A resin elbow swivels on a brass spindle and needs something to hold it on, which also gives the adjusting knob above it six definite positions a turn. The spindle ends in a hollow stub 4.43 mm in diameter and 2.7 mm long above a shoulder, bored 3 mm at its root and threaded M2.5 x 0.25 toward its tip, which has a 0.3 mm chamfer; the elbow's end face lies 0.1 mm below that shoulder and has a 5.4 mm bore. The knob's skirt, 6.6 mm inside at its mouth and slightly tapered, turns round the part, and its sprung pad, facing inward 2.8 mm from the axis, climbs from 0.1–0.7 mm to 2.1–2.7 mm above the shoulder as the knob unscrews. Air and a hand on the elbow's socket, which tilts it, lever it outward against the part with about 140 N, and 100,000 sets are built a year.

Six positions suggest a hexagon, and brass hexagon bar of 6 mm supplies the flats without milling. The corners are turned to 6.3 mm, which leaves 0.15 mm to the skirt's mouth. The pad is sprung out 0.2 mm on a flat and 0.35 mm over a corner, so each sixth of a turn has a clear rest.

The part is 2.7 mm high, the stub's full length. The pad therefore still lies on the flats with the knob fully unscrewed.

Its lower face overlaps the elbow's bore by at least 0.3 mm all round. The reamed 4.4 mm bore is pressed on with 0.03 mm of interference, down to the shoulder, which sets the elbow's end play. The thin ring yields a little, which holds the contact pressure to an estimated 90 MPa; with a friction of 0.12 the grip is about 330 N, over twice the load. A 0.15 mm chamfer starts it straight. Nickel plating finishes it.

CAD program (build123d, mm):

```python
"""Keeper. Pressed on to the stem's shoulder, it keeps the elbow on. Its six flats are the knob's detent.

The shoulder lies at z = 17, and z runs outward, toward the knob.
"""

from build123d import *

FINE_EDGE = 0.15  # chamfer at the bore's lower mouth
STEM_END_D, KEEPER_Z, STEM_TOP = 4.4, 17, 19.7
KEEPER_AF, KEEPER_D = 6, 6.3  # across flats and turned corners


def rims(piece, *places):
    """The round edges about z at the given (diameter, z)."""
    arcs = piece.edges().filter_by(GeomType.CIRCLE)
    return [e for e in arcs for d, z in places if abs(2 * e.radius - d) < 1e-3 and (e.arc_center - Vector(0, 0, z)).length < 1e-3]


with BuildPart() as keeper:
    with BuildSketch(Plane.XY.offset(KEEPER_Z)):
        RegularPolygon(KEEPER_AF / 2, 6, major_radius=False, rotation=30)
        Circle(KEEPER_D / 2, mode=Mode.INTERSECT)
        Circle(STEM_END_D / 2, mode=Mode.SUBTRACT)
    extrude(amount=STEM_TOP - KEEPER_Z)
    chamfer(rims(keeper, (STEM_END_D, KEEPER_Z)), FINE_EDGE)

result = keeper.part
```
